This is the short shaft that carries and drives one wheel of a 32 kg off-road vehicle. All positions run outward from the steering axis.

- Shaft joint: 8 mm bore from its floor at 9 mm to its mouth at 20 mm, with a 3 mm cross pin at 15 mm.
- Two ball bearings, 10 mm bore, at 23–29 and 41–47 mm, with a loose spacer between their inner rings, which are 13.8 mm outside.
- Hexagonal wheel hub: 10 mm bore, 47–62 mm, with a 3 mm cross pin at 54.5 mm.
- Wheel web, with an 8.4 mm hole, at 62–68 mm; then a 1.6 mm washer and an M8 lock nut 9.2 mm high.
- Torque 12 N m. The tyre, centred at 40.5 mm, takes 160 N upward and 130 N sideways at 110 mm radius.
- Mud and water; six a year.

One nut should clamp everything: wheel, hexagon, spacer and the inner rings of both bearings, against a shoulder on the shaft. So I put a 13.5 mm collar at 20 to 23 mm, just under the ring's 13.8 mm, and let every diameter step down outward from it.

The pin at 54.5 mm fixes the hexagon to the shaft, and each bearing ring may be 0.12 mm narrower than 6 mm. With a hole drilled beforehand, up to 0.24 mm could stay open and the pin would take the nut's force. So the shaft comes without that hole: put a 6 mm thick sleeve in the wheel's place, tighten the nut until the stack lies hard on the collar, and only then drill the shaft 3 mm through the hub's own hole. New bearings may differ in width by as much, so they get a new shaft, drilled in the same way.

The journal is ground to 10.005 mm for a light press in the bearings. It ends at 61.5 mm, half a millimetre inside the hub's face, so the nut presses on the hub and not on the journal. The M8 end runs to 80 mm, about 1 mm past the nut.

The cross holes are the weak sections. At the hub's pin the wheel bends the shaft with 130 × 0.11 + 160 × 0.014 = 16.5 N m. On the drilled 10 mm section that is about 340 MPa. At the joint's pin, 12 N m twists the drilled 8 mm end with about 175 MPa. I therefore turn it from 42CrMo4 bar bought quenched and tempered, which needs no heat treatment afterwards.

The part in CadQuery (millimetres):

```python
"""Stub axle."""

import cadquery as cq

HUB_BEARINGS = (23, 41)  # along the wheel's axis from the kingpin
HEX_Y = 47
HEX_L = 15
CV_L = 20
CV_BORE = 8
CV_FLOOR = 9
CV_PIN = 15
K5 = 0.005  # a bearing's journal is so much larger than the bearing's bore


def steps(start, *lands, edge=0.3):
    """The (radius, z) line of a turned surface from lands (diameter, end), with its outer corners chamfered."""
    line, z = [], start
    for k, (d, end) in enumerate(lands):
        r = d / 2
        before, after = lands[k - 1][0] / 2 if k else 0, lands[k + 1][0] / 2 if k + 1 < len(lands) else 0
        line += [(r - edge, z), (r, z + edge)] if r - before > edge > 0 else [(r, z)]
        line += [(r, end - edge), (r - edge, end)] if r - after > edge > 0 else [(r, end)]
        z = end
    return line


STUB_END = HEX_Y + HEX_L + 18
STUB_OUTSIDE = steps(CV_FLOOR + 0.5, (CV_BORE - 0.02, CV_L), (13.5, HUB_BEARINGS[0]), (10 + K5, HEX_Y + HEX_L - 0.5), (8, STUB_END))


def make_stub_axle():
    """z runs from the kingpin."""
    axle = (
        cq.Workplane("XZ")
        .polyline([(0, CV_FLOOR + 0.5), *STUB_OUTSIDE, (0, STUB_END)])
        .close()
        .revolve(360, (0, 0, 0), (0, 1, 0))
    )
    # the hole for the hub's pin is drilled through the hub, with the nut tight
    pin_hole = cq.Workplane("YZ", origin=(0, 0, CV_PIN)).circle(3 / 2).extrude(6, both=True)
    return axle.cut(pin_hole)


result = make_stub_axle()
```
